Each cylinder of a 60 cc two-stroke twin blows into its own small muffler, a horizontal steel can 38 mm in diameter with a 0.9 mm wall. This part leads the gas upward out of the can, through a round hole of 16.27 mm in its top.

The gas has to leave at least 75 mm above the engine's air filter, whose top is 10 mm higher than the top of the can, so that the engine does not breathe its own exhaust. Each cylinder passes about 3.8 litres of cold charge a second at 7,500 rpm, leaving at roughly 400 °C. The engine vibrates hard and stands in the open. With two on each aircraft, 200 are needed a year.

Hot gas, vibration and rain point to stainless steel, and the can is steel too, so the joint can be welded. A straight piece of drawn 304 tube, 16 x 0.8 mm, sawn square to 99 mm, is all that the job needs. A bend would only add cost and weight.

The tube fits the 16.27 mm hole closely enough for a neat weld. It goes in 5 mm below the can's top. The can curves away at the sides, and at that depth the square end still lies 2 mm inside the wall all round. The other end then stands 94 mm above the can and 84 mm above the air filter.

The bore is 14.4 mm, or 163 mm². At 400 °C the charge swells to about 8.6 litres a second, so the gas leaves at some 53 m/s with little back pressure. The thin wall keeps the piece to 30 g, which matters because it stands on its weld like a mast on a shaking engine.

The part in FreeCAD (millimetres):

```python
"""Exhaust stack, upright along z, with the origin at its middle.

CAN_Z (the can's axis) and STACK_TOP are heights above the axis of the engine's cylinders; the can's top is at 68.
"""

import FreeCAD as App
import Part
from FreeCAD import Vector

CAN_Z = 49
STACK = (16, 0.8)
STACK_TOP = 162

STACK_RUN = (CAN_Z + 14, STACK_TOP)
size = STACK
length = STACK_RUN[1] - STACK_RUN[0]

base = Vector(0, 0, -length / 2)
outside = Part.makeCylinder(size[0] / 2, length, base)
inside = Part.makeCylinder(size[0] / 2 - size[1], length, base)

result = outside.cut(inside)
Part.show(result)
```
